Six of these a year close the ends of a bolted gantry frame over a water channel, at its bottom, middle and top. Each one spans the 310 mm between two parallel slotted members, and keeps the frame from racking along the flow, with up to 60 N m at each end of the gantry. The neighbours' slots are 10.2 mm wide between 4.5 mm lips; at the beams two of them lie 22.5 mm above and below the member's centre line. They accept M12 bolts that reach 25.5 mm beyond the neighbour's face. The beams are 90 mm high, and the place is damp.

Racking tries to turn the joint at each end, so it needs two bolts one above the other. A 45 × 90 mm slotted profile has two cores 45 mm apart, exactly on the neighbours' slots. If one member took the whole 60 N m, each joint would see 30 N m, or 30 / 0.045 = 670 N of pull in a bolt, which is little for M12.

The bar is sawn to 310 mm and both cores are tapped M12 at each end, 30 mm deep, which leaves 4.5 mm beyond the bolt's tip. The cut must be square, as the end face sets the frame's angle. No hole crosses the bar, because the keys reach the bolts through the neighbours. The open slots along its sides remain free for brackets and cable clamps.

The model, in CadQuery:

```python
"""End member, centred on the origin: its length runs along z, and y is upright in the frame."""

import cadquery as cq

TAP_DRILL = {3: 2.5, 4: 3.3, 5: 4.2, 6: 5, 8: 6.8, 10: 8.5, 12: 10.2}
MODULE, PROFILE_R, PROFILE_WALL, PROFILE_WEB = 45, 3, 2, 1.7
HALF = MODULE / 2
SLOT_MOUTH, SLOT_LIP, SLOT_WIDE, SLOT_DEEP = 10.2, 4.5, 20, 14.5
CORE_THREAD, CORE_TAPPED = 12, 30
DEPTH = 400
CROSS_LONG = DEPTH - 2 * MODULE


def both_sides(half):
    return half + [(-x, y) for x, y in reversed(half)]


def cores(cells):
    return [(k - (cells - 1) / 2) * MODULE for k in range(cells)]


def prism(points):
    return cq.Workplane("XY").polyline(points).close().extrude(CROSS_LONG / 2, both=True)


# 45 x 90 (two cells along y)
cells = 2
skin, floor, lip = HALF - PROFILE_WALL, HALF - SLOT_DEEP, HALF - SLOT_LIP
mouth, side = SLOT_MOUTH / 2, SLOT_WIDE / 2
slot = prism(both_sides([(floor - PROFILE_WEB, floor), (side, side + PROFILE_WEB), (side, skin), (mouth + PROFILE_WALL, skin),
                         (mouth + PROFILE_WALL, lip), (mouth, lip), (mouth, HALF)]))
void, end = skin - side - PROFILE_WEB, cores(cells)[-1]

bar = cq.Workplane("XY").box(MODULE, cells * MODULE, CROSS_LONG).edges("|Z").fillet(PROFILE_R)

flanks = [(y, turn) for y in cores(cells) for turn in (90, 270)]
for y, turn in [(end, 0), (-end, 180), *flanks]:
    bar = bar.cut(slot.rotate((0, 0, 0), (0, 0, 1), turn).translate((0, y, 0)))

corner_voids = (
    cq.Workplane("XY")
    .rarray(2 * skin - void, 2 * (skin + end) - void, 2, 2)
    .rect(void, void)
    .extrude(CROSS_LONG / 2, both=True)
    .edges("|Z")
    .fillet(PROFILE_R - PROFILE_WALL)
)
bar = bar.cut(corner_voids)

waist = HALF - side - PROFILE_WEB
bar = bar.cut(prism(both_sides([(floor - PROFILE_WEB, -SLOT_DEEP), (side, -waist), (skin, -waist), (skin, waist), (side, waist),
                                (floor - PROFILE_WEB, SLOT_DEEP)])))

core_places = [(0, y) for y in cores(cells)]
bar = bar.faces(">Z").workplane(origin=(0, 0, 0)).pushPoints(core_places).hole(TAP_DRILL[CORE_THREAD])
for sawn_end in (">Z", "<Z"):
    bar = bar.faces(sawn_end).workplane(origin=(0, 0, 0)).pushPoints(core_places).hole(CORE_THREAD, CORE_TAPPED)

result = bar
```
